A truck hub turns on tapered rollers, and this ring is the track pressed into the hub for them. Measured from the hub's shoulder face, the bore is 88.9 mm across and 30 mm long, with a fillet of up to 1.3 mm at the shoulder. Twenty rollers touch the ring along an 11° cone, 37.0 mm in radius at the shoulder face and widening away from it; their flanks reach from 4.2 to 25.5 mm. A cage runs 1.1 to 1.4 mm inside that cone. The worst roller presses outwards with 3.1 kN, 5 kN of thrust goes into the shoulder, and the rings can tilt by 1 mrad. The ring must lift off the rollers freely, towards the shoulder side. It runs in grease, and the yearly need is 200,000.

Because the ring must lift off, its inside is one plain conical raceway without ribs. At 27 mm wide it fits the seat, and the raceway runs past the roller flanks at both ends, by about 1.2 mm at the thin end and 2.7 mm at the thick one. A 7 micron crown keeps tilt from loading the raceway's edges.

The wall falls from 7.4 mm at the shoulder to 2.2 mm at the open end, measured to the raceway line. More width would thin it further.

Through-hardened 100Cr6 carries the rolling contact. A forged ring follows the taper and saves the steel that tube would waste at the thin end. It is turned and hardened, then ground on faces, outside and raceway. The thick end has an R2 corner, since grinding trims it and it must still clear the hub's 1.3 mm fillet. The thin end has an R0.6 edge, and the raceway's mouth a 1.5 mm chamfer.

The model, in FreeCAD:

```python
"""Cup, standing on its thin face at z = 0; its thick face, at z = 27, meets the hub's shoulder."""

from math import cos, radians, tan
import FreeCAD as App
import Part
from FreeCAD import Vector

OUTSIDE = 88.9
WIDTH = 34  # of the bearing's inner ring, the cone, and of the bearing with its cup seated; no catalogue width
CUP_WIDTH = 27
EDGE = 0.3
CUP_ANGLE = 11
CONE_ANGLE = 8.5
SLANT = 221  # from the apex to the rollers' large ends
RIB_WIDTH = 6  # the inner ring's large rib at its root; the cup's raceway then runs 1.2 past the rollers' flanks
RACEWAY_CROWN = 0.007
APEX = RIB_WIDTH + SLANT * cos(radians(CONE_ANGLE))
HUB_RADIUS = 2  # clears a hub fillet of 1.3 once outside and thick face are ground
THIN_RADIUS = 0.6
MOUTH = 1.5


def at_height(angle, z, out=0):
    """The point at height z on a line from the apex, or on its parallel so far outside."""
    return Vector((APEX - z) * tan(radians(angle)) + out / cos(radians(angle)), 0, z)


def crowned(start, end, crown):
    """The ends and the middle of a rolling face; its ends drop to the right of the line from start to end."""
    drop = (end - start).normalize().cross(Vector(0, -crown, 0))
    return [start + drop, (start + end) * 0.5, end + drop]


CUP_SEAT = WIDTH - CUP_WIDTH


def cup_raceway(z, out=0):
    """The cup's raceway, z above its thin face."""
    return Vector(at_height(CUP_ANGLE, CUP_SEAT + z, out).x, 0, z)


def outside_edges(shape, z):
    """The circular edge of the outside at height z."""
    return [
        e
        for e in shape.Edges
        if isinstance(e.Curve, Part.Circle)
        and abs(e.Curve.Radius - OUTSIDE / 2) < 1e-4
        and abs(e.Curve.Center.z - z) < 1e-4
    ]


CUP_RACEWAY = crowned(cup_raceway(EDGE), cup_raceway(CUP_WIDTH - MOUTH), RACEWAY_CROWN)

thin, thick = Vector(OUTSIDE / 2, 0, 0), Vector(OUTSIDE / 2, 0, CUP_WIDTH)
lip = cup_raceway(0) + Vector(EDGE, 0, 0)
mouth = cup_raceway(CUP_WIDTH) + Vector(MOUTH, 0, 0)

raceway = Part.Arc(*CUP_RACEWAY).toShape()
outline = Part.makePolygon([CUP_RACEWAY[-1], mouth, thick, thin, lip, CUP_RACEWAY[0]])
profile = Part.Face(Part.Wire([raceway] + outline.Edges))
cup = profile.revolve(Vector(0, 0, 0), Vector(0, 0, 1), 360)
cup = cup.makeFillet(HUB_RADIUS, outside_edges(cup, CUP_WIDTH))
cup = cup.makeFillet(THIN_RADIUS, outside_edges(cup, 0))

result = cup
Part.show(result)
```
